The front of a toy rover swings from side to side to lever it off obstacles. This arm carries the left hand and ties it to the swinging crossbar.

Positions are (sideways, forward) from the shoulder pin, with positive sideways pointing away from the rover's middle:
1. The shoulder pin at (0, 0) comes up from the crossbar.
2. A pin at (-33.2, 34.2) comes up from a tie to the opposite arm.
3. A pin at (-31.0, 46.2) comes down from the hand.
4. All three have hexagonal pegs 4.5 mm long, 4.56 mm over their rounded corners for the first 2.8 mm and then tapering to 4.44 mm, and must hold by friction. A child pushes them in and pulls them out.
5. In use the hand pushes sideways with about 0.6 N; held still while the motor runs, with up to 10 N.
6. Other models need three more holes for the same pins along the arm.
7. 100,000 a year.

All three pins are parallel, so the arm can be a flat plate. I make it 4.5 mm thick, the length of a peg, and mould it in ABS, which is stiff and grips the pegs' corners.

The holes are 4.5 mm without draft, so that they take nothing from a peg's grip. It grips on about its first 2.8 mm; its tapered end only guides it in. Each has a lead-in on the side its pin comes from: below at the shoulder and tie, above at the hand.

The outline runs diagonally from the shoulder to the tie and then turns forward to the hand. Three spare holes stand almost in line with the shoulder's.

Even 10 N is a small load in the plane of so wide a plate, so most of it needn't be solid. Two pockets open to the underside and leave a 1.6 mm skin on top, which keeps sink marks off the visible face there. They take only about a quarter of the plate's area; the rest is solid, 4.5 mm thick, and can still sink a little between the holes. The mould parts at that open underside and needs no slide. The top edge has a 0.2 mm chamfer. The tie and hand holes each have a small nick beside them.

The model, in CadQuery:

```python
"""Left arm. The origin is on the shoulder pin's axis, at the arm's underside; X points away from the rover's middle, and forward is -Y.
The places listed below are measured on the rover, and moved_to and seen_from count them from the shoulder."""

import math
import cadquery as cq


def seen_from(origin, point):
    return point[0] - origin[0], point[1] - origin[1]


def oblong(x0, x1, y0, y1, *radius):
    return [(x0, y0, *radius), (x1, y0, *radius), (x1, y1, *radius), (x0, y1, *radius)]


DRAFT = 1
WALL = 1.6
HOLE = 4.5
BAR_T = 4.5
KEYWAY = oblong(0, HOLE / 2 + 0.8, -0.5, 0.5)  # the nick beside some holes
CROSSBAR_Y = -69
SHOULDER = (47.7, CROSSBAR_Y)
ELBOW = (14.5, -103.2)
WRIST = (16.7, -115.2)
ARM = [(46.1, -63.9, 3.6), (24.5, -96), (21, -98), (10.3, -99.6, 3), (11.3, -118.6, 2), (17.5, -119.8), (26.6, -114.5), (43.4, -89.5), (45.2, -80), (53, -67.8, 3.6)]
ARM_HOLES = ((42.6, -76.2), (30.7, -94), (21.5, -108.3))
ARM_POCKETS = ([(39, -79), (32, -89.8), (37, -96), (41.8, -89), (43.3, -80.6)],
               [(26, -96.8), (19.3, -100.2), (19.3, -103.8), (25.3, -105.8), (26.8, -111), (34.5, -99.5)])


def outline(corners, z):
    """A wire at height z through corners (x, y), of which those given as (x, y, radius) are rounded."""
    points = [cq.Vector(corner[0], corner[1], z) for corner in corners]
    face = cq.Face.makeFromWires(cq.Wire.makePolygon(points, close=True))
    for x, y, radius in (corner for corner in corners if len(corner) == 3):
        nearest = min(face.Vertices(), key=lambda v: math.dist(v.toTuple(), (x, y, z)))
        face = face.fillet2D(radius, [nearest])
    return face.outerWire()


def inset(corners, d):
    """Counterclockwise corners with every side moved in by d; the rounded ones bulge outwards and lose d of their radius."""
    moved = []
    for before, (x, y, *radius), after in zip([corners[-1], *corners[:-1]], corners, [*corners[1:], corners[0]]):
        a = cq.Vector(before[1] - y, x - before[0], 0).normalized()
        b = cq.Vector(y - after[1], after[0] - x, 0).normalized()
        step = (a + b) * (d / (1 + a.dot(b)))
        moved.append((x + step.x, y + step.y, *(r - d for r in radius)))
    return moved


def moved_to(origin, corners):
    return [(*seen_from(origin, corner), *corner[2:]) for corner in corners]


def slab(corners, z0, z1):
    """An outline extruded from z0 to z1; its sides lean in by the draft."""
    far = inset(corners, abs(z1 - z0) * math.tan(math.radians(DRAFT)))
    return cq.Workplane(obj=cq.Solid.makeLoft([outline(corners, z0), outline(far, z1)], True))


def bore(d, z0, z1, lead=0.3):
    """A pin hole without draft from z0 to z1, with a lead-in at z0."""
    way = math.copysign(1, z1 - z0)
    return (
        cq.Workplane("XZ")
        .polyline([(0, z0), (d / 2 + lead, z0), (d / 2, z0 + way * lead), (d / 2, z1), (0, z1)])
        .close()
        .revolve(360, (0, 0, 0), (0, 1, 0))
    )


left = True

arm = slab(moved_to(SHOULDER, ARM), 0, BAR_T).faces(">Z").edges().chamfer(0.2)
for pocket in ARM_POCKETS:
    arm = arm.cut(slab(moved_to(SHOULDER, pocket), 0, BAR_T - WALL))
for x, y in moved_to(SHOULDER, [SHOULDER, ELBOW, *ARM_HOLES]):
    arm = arm.cut(bore(HOLE, 0, BAR_T).translate((x, y, 0)))
arm = arm.cut(bore(HOLE, BAR_T, 0).translate((*seen_from(SHOULDER, WRIST), 0)))
for x, y in moved_to(SHOULDER, [ELBOW, WRIST]):
    arm = arm.cut(slab(KEYWAY, BAR_T, 2).rotate((0, 0, 0), (0, 0, 1), 30).translate((x, y, 0)))
if not left:
    arm = arm.mirror("YZ")

result = arm
```
